Job: the crosspiece at the foot of a sliding vertical rod. A sprung runner hangs below it, and a crank lifts the whole through that runner.

Datum: rod axis at y = 0, underside at z = 0; y runs along the beam.

- The rod ends in a spigot of 7.98 mm diameter, 8 mm long, with a 3 mm cross-pin hole 4.5 mm below its shoulder. It must neither turn nor pull out.
- Two shoulder screws, 5 mm in diameter, pass through at y = ±65. Their 9 mm heads rest at z = 12.5. Either end of the runner may rise alone, so the screws lean up to 12° along y.
- Spring seats of 12 mm diameter press on the underside round each screw, with up to 55 N.
- A guide roller turns on an M4 axle along y at z = 6.25; its shim bears at y = -87.
- The beam is lifted 30 times a minute, so keep it light.
- 600 are needed a year.

A light moving piece with an accurate seat for the rod suits milled 6061-T6 bar. The screw heads fix the height at 12.5 mm; the same width carries the 12 mm spring seats.

The screws lean, so they pass through slots 5.1 mm wide and 10.5 mm long. The slots run from 62 to 72.5 mm from the rod, mostly outward of each screw. They guide the runner sideways and leave it free to rock.

The rod's seat is a blind 8 mm bore, 9 mm deep, so the shoulder lands on the beam's top before the spigot bottoms. A 3 mm cross hole takes the pin. This is the weakest section: 55 N x 65 mm = 3,600 N mm gives about 31 MPa there, far below the alloy's yield.

The beam is 165 mm long. Its front end at y = -87 has the M4 axle thread, 9 mm deep, which stops short of the nearest slot.

CAD program (build123d, mm):

```python
"""Beam. Its underside is z = 0."""

from build123d import *

AXLE_THREAD = 9  # depth of the holes that take an axle
BEAM, BEAM_Y, BEAM_BORE, BEAM_SLOT, BEAM_SLOT_Y = 12.5, (-87, 78), 9, (10.5, 5.1), 67.25  # the slots let the runner rock 12 degrees each way
PIN_D = 3
PIN_Z = 4.5
PITCH = {2: 0.4, 3: 0.5, 4: 0.7, 5: 0.8, 6: 1}
X = Vector(1, 0, 0)
Y = Vector(0, 1, 0)


def at(origin, z_dir, x_dir=None):
    """A place whose z points along z_dir."""
    return Plane(origin, x_dir=x_dir or (Y if abs(Vector(z_dir).X) > 0.5 else X), z_dir=z_dir).location


def outline(plane, points, radii=()):
    """A closed outline; radii: (corner, radius) pairs."""
    with BuildSketch() as sketch:
        Polygon(*points, align=None)
        for corner, radius in radii:
            fillet(sketch.vertices().sort_by_distance(Vector(*corner))[0], radius)
    return plane * sketch.sketch


def block(x, y, z):
    """A box between two values on each axis."""
    return Solid.make_box(*(abs(b - a) for a, b in (x, y, z)), Plane((min(x), min(y), min(z))))


def tapped(d, depth):
    """A blind tapped hole down from z = 0, drilled three pitches deeper."""
    core, deep = (d - PITCH[d]) / 2, depth + 3 * PITCH[d]
    with BuildPart() as hole:
        revolve(outline(Plane.XZ, [(0, 0), (0, -deep - 0.6 * core), (core, -deep), (core, -depth), (d / 2, -depth), (d / 2, 0)]), Axis.Z)
    return hole.part


with BuildPart() as beam:
    add(block((-BEAM / 2, BEAM / 2), BEAM_Y, (0, BEAM)))
    with BuildSketch():
        with Locations((0, -BEAM_SLOT_Y), (0, BEAM_SLOT_Y)):
            SlotOverall(*BEAM_SLOT, rotation=90)
    extrude(amount=BEAM, mode=Mode.SUBTRACT)
    with Locations((0, 0, BEAM)):
        Hole(4, BEAM_BORE)
        Hole(3.9, BEAM_BORE + 1)
    with Locations(at((0, 0, BEAM - PIN_Z), X)):
        Hole(PIN_D / 2)
    with Locations(at((0, BEAM_Y[0], BEAM / 2), -Y)):
        add(tapped(4, AXLE_THREAD), mode=Mode.SUBTRACT)

result = beam.part
```
